If a robot's base axis overruns, something on the turret must hit the fixed stop block and give way before the casting breaks.

Levels run downward from the mouth of a bore in the turret, 209 mm from the turning axis:
- The bore is 24 mm wide and 40 mm deep, and opens into a notch 76 mm wide.
- The stop block spans 20 to 45 mm below the mouth.
- A fixed surface lies 41 mm below the mouth, outside the block.
- A urethane sleeve, 23.4 mm bore, 30 mm outside and 19 mm long, must be carried at the block's height.
- The force on the block must stay below 40 kN.

The part is replaced after a hard overrun. Yearly need: 400, plus spares.

The part must bend rather than snap, so it is a plain pin of mild steel S235, turned from hot-rolled bar and chamfered 1 mm at both ends. Hardened steel would pass a higher force to the casting.

At 24.05 mm the pin is 0.05 mm tight in its bore. It is 76 mm long: 40 mm held and 36 mm free, ending 5 mm above the fixed surface. The urethane sleeve stretches over the free end.

Without a way in from above, a bent pin can't be driven out: its bore is blind, and the pin has nothing to pull it by. The turret's designer is therefore asked for a 16 mm hole through the 6 mm of casting above the bore, so that a 15 mm drift can push the pin out downward. At a pressure of roughly 100 MPa and a friction of 0.12, the fit holds the pin with 0.12 × 100 × π × 24 × 40 ≈ 36 kN. The drift then presses on the pin with about 200 MPa, less than its yield strength; a 10 mm drift would press with about 460 MPa and dent it. The force comes from a C-frame screw press that bears on the turret beside the pin, and that also presses the new pin in: hammer blows would go through the turret's bearings. The pin must travel 40 mm to leave the bore, and over the fixed surface it has only 5 mm: the turret is first turned to 90° from its zero position, where the pin hangs free beside the base.

The block meets the sleeve about 28 mm below the bore's mouth. The pin becomes fully plastic at 24³/6 × 225/28 ≈ 18.5 kN at the least: 225 MPa is the lowest yield strength that S235 of this thickness may have. Steel hardens as it bends, so the force rises from there; a folding test must confirm that it stays below 40 kN. S235 may have a tensile strength of up to 510 MPa, which could take the force to 24³/6 × 510/28 ≈ 42 kN, so no bar stronger than the tested one may be used. The pin has no groove or shoulder where a crack could start.

The model, in CadQuery:

```python
"""Striker. Its axis is z, which counts upward from the robot's floor: the bore's mouth lies at z = 176, and the pin's free end points down."""

import cadquery as cq

PRESS = 0.05

BOX_TOP = 135
DISC_UNDER = 160
STRIKER_D = 24
STRIKER_TOP = DISC_UNDER + 56
STRIKER_FOOT = BOX_TOP + 5

# a bent one is replaced
result = (
    cq.Workplane("XY", origin=(0, 0, STRIKER_FOOT))
    .circle((STRIKER_D + PRESS) / 2)
    .extrude(STRIKER_TOP - STRIKER_FOOT)
    .faces("<Z or >Z")
    .edges()
    .chamfer(1)
)
```
